Two of these posts, one each side, tie a toy truck's receiver box to its chassis. The datum is where the post's centreline crosses the axis of the chassis pin.

- Chassis pin: sideways, 4.8 mm shank, made for a 4.9 mm hole with 6.1 x 0.8 mm counterbores. The rail's face is 4.1 mm inboard.
- Box: held by a lengthwise cross axle, 4.7 mm across with 1.86 mm arms, 40 mm straight above the datum. A child pulls it out to free the box.
- The axle also passes through two lugs of the box, one ahead of the post and one behind, 8.4 mm apart.
- Room: box wall 4.0 mm inboard, side panel 4.1 mm outboard. At the datum's height, beams end 4.15 mm ahead and behind.
- Load: the 0.6 kg truck lifted by its box, 3 N a post.
- It should be usable in other sets on the 8 mm lattice. 100,000 a year.

The two fastenings lie at right angles, so the post is a square bar, 7.8 mm each way, with holes in two directions: four cross holes lengthwise, then two pin holes sideways, all 8 mm apart. Here only the top cross hole and the bottom pin hole work. The others suit other builds, and they core out a bar that would otherwise be solid and sink.

The bar stands between the box's lugs with 0.3 mm on each side, so they keep it upright although it has only one pin. Each end is rounded about its own hole. At the bottom that leaves 0.25 mm to the neighbouring beams, and the post can swing on its pin while the box is lowered.

Strength decides nothing: 3 N on the 13 mm² or more beside the pin hole is about 0.2 MPa. ABS holds the hole sizes, and those matter, since one slot of each cross hole is 4.65 mm at its waist to grip the axle. Side cores form the pin holes.

The model, in CadQuery:

```python
"""Box post. The origin is the middle of the top cross hole; X runs down the post, Y sideways and Z lengthwise, so the brief's datum lies at x = 40."""

import math
import cadquery as cq

PITCH = 8
HIGH = 7.8
BORE, CBORE, CDEEP = 4.9, 6.1, 0.8  # pin hole and its counterbores
CROSS_GRIP, CROSS, CROSS_ARM = 4.65, 4.78, 1.9  # cross hole at its waist: one slot grips the axle's tips and the ring gives, so it slides at about 10 N
DRAFT = 0.6
SLOPE = math.tan(math.radians(DRAFT))


def mouth(start, end):
    """Corners of a pin hole from its narrowest place to the rim of its counterbore."""
    step = end - CDEEP
    return [(BORE / 2, start), (BORE / 2 + (step - start) * SLOPE, step), (CBORE / 2, step), (CBORE / 2 + SLOPE, end + 0.2)]


def pin_bore(high=HIGH):
    """A pin hole along Y, narrowest at its middle, with a counterbore at each end."""
    half = mouth(0, high / 2)
    outline = [(0, -half[-1][1]), *[(r, -y) for r, y in half[:0:-1]], *half, (0, half[-1][1])]
    return cq.Workplane("XY").polyline(outline).close().revolve(360, (0, 0, 0), (0, 1, 0))


def cross_section(z, across, arm, narrow=0):
    """Two arms with round tips; the one along Y may be narrow less across."""
    a, rx, ry = arm / 2, across / 2, (across - narrow) / 2
    x, y = math.sqrt(rx**2 - a**2), math.sqrt(ry**2 - a**2)
    return (
        cq.Workplane("XY", origin=(0, 0, z))
        .moveTo(x, -a)
        .threePointArc((rx, 0), (x, a))
        .lineTo(a, a)
        .lineTo(a, y)
        .threePointArc((0, ry), (-a, y))
        .lineTo(-a, a)
        .lineTo(-x, a)
        .threePointArc((-rx, 0), (-x, -a))
        .lineTo(-a, -a)
        .lineTo(-a, -y)
        .threePointArc((0, -ry), (a, -y))
        .lineTo(a, -a)
        .close()
        .val()
    )


def cross_socket(depth=PITCH):
    """A cross hole that widens from z = 0 to its mouth."""
    grow = 2 * depth * SLOPE
    sections = [cross_section(z, CROSS + more, CROSS_ARM + more, CROSS - CROSS_GRIP) for z, more in ((0, 0), (depth, grow))]
    return cq.Workplane(obj=cq.Solid.makeLoft(sections, True))


def cross_bore(high=PITCH):
    socket = cross_socket(high / 2)
    return socket.union(socket.rotate((0, 0, 0), (1, 0, 0), 180))


HOLES = "++++oo"  # a pitch apart along X: o for a pin hole, + for a cross hole


def make_cross_block(holes):
    end = (len(holes) - 1) * PITCH
    block = (
        cq.Workplane("XY")
        .center(end / 2 + 2, 0)
        .slot2D(end + 4 + HIGH, HIGH)
        .extrude(HIGH / 2, both=True, taper=DRAFT)
    )
    side = (
        cq.Workplane("XZ")
        .center(end / 2 - 2, 0)
        .slot2D(end + 4 + HIGH, HIGH)
        .extrude(PITCH, both=True)
    )
    block = block.intersect(side)
    bores = {"+": cross_bore(), "o": pin_bore()}
    for k, kind in enumerate(holes):
        block = block.cut(bores[kind].translate((k * PITCH, 0, 0)))
    return block


result = make_cross_block(HOLES)
```
